A music stand's column ends in an open steel tube, 18 mm outside and 16.6 mm inside, that hangs about 100 mm above the floor. The cap closes this end and cushions the next tube, 15 mm across with a 0.7 mm wall, when a player lets it drop inside with up to 3 kg on it. Measured from the tube's lower end, three rivets come through the wall 6 mm up, evenly spaced. Their rolled ends are 6 mm across and reach inward to 7 mm from the axis. The falling tube must stop above them, and no higher than 15 mm. The cap goes in by hand from below, after riveting, and must stay in; 60,000 a year.

Because the cap has to pass the rivets and then stay above them, it is soft: injection moulded TPE, in one piece.

A 16 mm bead squeezes past the rolled ends, which leave only a 14 mm circle free. It springs out at 9.3 mm, just above them, and so holds the cap in. Between bead and mouth, a 13.6 mm neck clears the rivets. A 17 mm pilot is 0.4 mm tight in the bore, and an 18 mm flange, 1.2 mm thick, covers the tube's edge.

The top face is at 12 mm and 15 mm across, so the falling tube lands on rubber, and the rubber is backed by the rivets. A 9 mm hollow, open at the top, lets the bead fold inward as it passes and keeps the neck's wall near 2 mm. The bead's upper edge slopes as a lead-in.

The model, in CadQuery:

```python
"""End cap. Closes the lower tube. Its soft bead is pushed past the three rivets, lies on them and cushions the middle tube."""

import cadquery as cq

LOWER_D = 18
MIDDLE_D = 15
CAP_FLANGE, CAP_PILOT, CAP_BEAD_AT, CAP_H = 1.2, 2.5, 9.3, 12
CAP_PILOT_D, CAP_NECK_D, CAP_BEAD_D, CAP_BORE = 17, 13.6, 16, 9


def cap_bore():
    return (
        cq.Workplane("XY")
        .workplane(offset=CAP_FLANGE)
        .circle(CAP_BORE / 2)
        .extrude(3 * CAP_H, taper=-1)
    )


rim, pilot, neck, bead = LOWER_D / 2, CAP_PILOT_D / 2, CAP_NECK_D / 2, CAP_BEAD_D / 2
cap = (
    cq.Workplane("XZ")
    .polyline([(0, -CAP_FLANGE), (rim, -CAP_FLANGE), (rim, 0), (pilot, 0), (pilot, CAP_PILOT - 1), (neck, CAP_PILOT + 1),
               (neck, CAP_BEAD_AT), (bead, CAP_BEAD_AT), (bead, CAP_H - 1.5), (MIDDLE_D / 2, CAP_H), (0, CAP_H)])
    .close()
    .revolve(360, (0, 0, 0), (0, 1, 0))
    .faces("<Z").edges().fillet(0.8)
    .cut(cap_bore())
)

result = cap
```
